A gripper's two fingers are swung by two toothed cranks, and this is the one that the servo drives. Its pivot is the datum.

The finger's pin is 42 mm away. A 17-tooth pinion, module 1.5, 20° pressure angle, 3 mm wide, meshes at 30.75 mm. The opposite crank's pivot is 36 mm away; it must turn equally, the other way. The arm swings from 19° to 74° off the gripper's centreline, which is square to the line between the cranks' pivots.

At both pivots an M3 screw clamps the crank onto the end of a 5 mm bush. The servo gives 0.34 N m at most. A hand pressing on the fingertip can pull the arm with about 700 N.

We need 600 a year, and 600 more if one piece can serve as the opposite crank too.

The centres fix the gear: 2 × 30.75 / 1.5 - 17 = 24 teeth, and two such gears mesh at exactly 36 mm. So one piece can serve on both sides. For that the teeth stand a quarter pitch off the arm's line, and 19 of them run round the hub, leaving out the five nearest the arm.

It is flat, so I laser cut it from 3 mm 7075-T6, as wide as the pinion's teeth, and drill the two holes to 3.1 mm. The teeth are thinned by 0.25 mm for backlash, because a laser's edge is rougher than a hobbed one.

The servo's peak puts 0.34 / 0.01275 = 27 N on a tooth, about 18 MPa at its root. The arm is 8 mm wide. Beside a hole 14.7 mm² remain, so 700 N gives 48 MPa.

The part in CadQuery (millimetres):

```python
"""Driven crank."""

import math
import cadquery as cq

LINK_L = 42
LINK_T = 3
CRANK_W = 8
PIVOT_HOLE = 3.1
MODULE = 1.5
CRANK_TEETH = 24
CRANK_BACKLASH = 0.25


def polar(r, angle):
    return r * math.cos(math.radians(angle)), r * math.sin(math.radians(angle))


def gear(teeth, angles, backlash, thickness):
    """Root circle and involute teeth, 20 degrees, at these angles; each flank is a radial foot and one arc."""
    pitch = MODULE * teeth / 2
    base, root, tip = pitch * math.cos(math.radians(20)), pitch - 1.25 * MODULE, pitch + MODULE
    involute = lambda r: math.tan(math.acos(base / r)) - math.acos(base / r)
    half = lambda r: math.degrees((math.pi * MODULE / 2 - backlash) / (2 * pitch) + involute(pitch) - involute(r))
    outlines = cq.Workplane("XY")
    for angle in angles:
        left, right = ([polar(r, angle + side * half(r)) for r in (base, pitch, tip)] for side in (-1, 1))
        outlines = (
            outlines.moveTo(*left[0])
            .threePointArc(left[1], left[2])
            .threePointArc(polar(tip, angle), right[2])
            .threePointArc(right[1], right[0])
            .lineTo(*polar(root - 1, angle + half(base)))
            .lineTo(*polar(root - 1, angle - half(base)))
            .close()
        )
    return cq.Workplane("XY").circle(root).extrude(thickness).union(outlines.extrude(thickness))


# the teeth stand a quarter pitch off the arm, so that two like cranks mesh
angles = [(k + 0.25) * 360 / CRANK_TEETH for k in range(3, CRANK_TEETH - 2)]
arm = cq.Workplane("XY").center(LINK_L / 2, 0).slot2D(LINK_L + CRANK_W, CRANK_W).extrude(LINK_T)
crank = (
    gear(CRANK_TEETH, angles, CRANK_BACKLASH, LINK_T)
    .union(arm)
    .faces(">Z")
    .workplane(origin=(0, 0, LINK_T))
    .pushPoints([(0, 0), (LINK_L, 0)])
    .hole(PIVOT_HOLE)
)

result = crank
```
